- Carries three circular cable sockets on the side of a round machine base, where operators plug in power, feedback and user cables.
- Base: upright iron drum, 320 diameter. Four M4 threads, 136 apart across and 40 in height, all parallel to the block's centre line. Three 24 holes for the cables, 47 apart in a level row midway between the threads, and parallel to them.
- Sockets: flange 33 square, four M3 screws on a 26 square, body behind the flange 22 diameter and 10 long.
- Plugs: coupling rings of 34 diameter, tightened by hand.
- The sockets' axes are parallel, and cables run straight back into the drum.
- Loads: hand force on plugs, and the pull of hanging cables.
- Indoors, handled often. 12 a year.

Square flanges need a flat seat, and the drum is round. The block gives one flat face and has its back milled to the drum's 160 radius, so it beds fully and cannot rock when a cable is pulled.

Sockets stand 47 apart, which leaves 13 mm between coupling rings for fingers. With the fixing screws outside the outer flanges, the face comes to 146 by 50. It stands 171 from the drum's axis. The block is then 11 thick at the middle, enough for M3 threads 7 deep, and nearly 29 at its ends.

The 24 mm holes pass the 22 mm socket bodies. The M4 heads sink 5 mm, clear of the plugs. I mill it from 6061-T6 bar, since a dozen a year pays for no tool, and anodise it against wear from handling.

The part in CadQuery (millimetres):

```python
"""Connector block, lying on its back: its face is at z = 0, +z points away from the drum, and +y is up on the machine."""

import math
import cadquery as cq

EDGE = 0.5  # lead-in and edge break
PITCH_OF = {3: 0.5}  # thread pitches
CLEARANCE = {4: 4.5}  # ISO 273
DRUM_D = 320
BLOCK_FACE = 171
BLOCK_W = 146
BLOCK_H = 50
BLOCK_SCREWS, BLOCK_SINK = (136, 40), 5
SOCKET_STEP = 47
SOCKET_SCREWS = 26
SOCKET_HOLE = 24


def tapped(m, depth):
    """Cutter for a tapped hole: the thread, the core drilled three pitches deeper, and the drill point."""
    core = round(m - PITCH_OF[m], 1)
    drilled = depth + 3 * PITCH_OF[m]
    return (
        cq.Workplane("XZ")
        .polyline([
            (0, 0), (m / 2, 0), (m / 2, -depth), (core / 2, -depth),
            (core / 2, -drilled), (0, -drilled - 0.3 * core),
        ])
        .close()
        .revolve(360, (0, 0, 0), (0, 1, 0))
        .val()
    )


BLOCK_DEPTH = BLOCK_FACE - math.sqrt((DRUM_D / 2) ** 2 - (BLOCK_W / 2) ** 2)
BLOCK_SOCKETS = [(k * SOCKET_STEP, 0) for k in (1, 0, -1)]

block = (
    cq.Workplane("XZ")
    .moveTo(-BLOCK_W / 2, 0)
    .lineTo(BLOCK_W / 2, 0)
    .lineTo(BLOCK_W / 2, -BLOCK_DEPTH)
    .threePointArc((0, DRUM_D / 2 - BLOCK_FACE), (-BLOCK_W / 2, -BLOCK_DEPTH))  # its back lies on the drum
    .close()
    .extrude(BLOCK_H / 2, both=True)
    .faces(">Z").edges().chamfer(EDGE)
)

# sockets
block = block.faces(">Z").workplane(origin=(0, 0, 0)).pushPoints(BLOCK_SOCKETS).hole(SOCKET_HOLE)

# block screws
block = (
    block.faces(">Z").workplane(origin=(0, 0, 0))
    .rect(*BLOCK_SCREWS, forConstruction=True).vertices()
    .cboreHole(CLEARANCE[4], 7.5, BLOCK_SINK)
)

# socket screws
socket_screw = tapped(3, 7)
for x, y in BLOCK_SOCKETS:
    for i in (-1, 1):
        for j in (-1, 1):
            place = cq.Vector(x + i * SOCKET_SCREWS / 2, y + j * SOCKET_SCREWS / 2, 0)
            block = block.cut(cq.Workplane(obj=socket_screw.translate(place)))

result = block
```
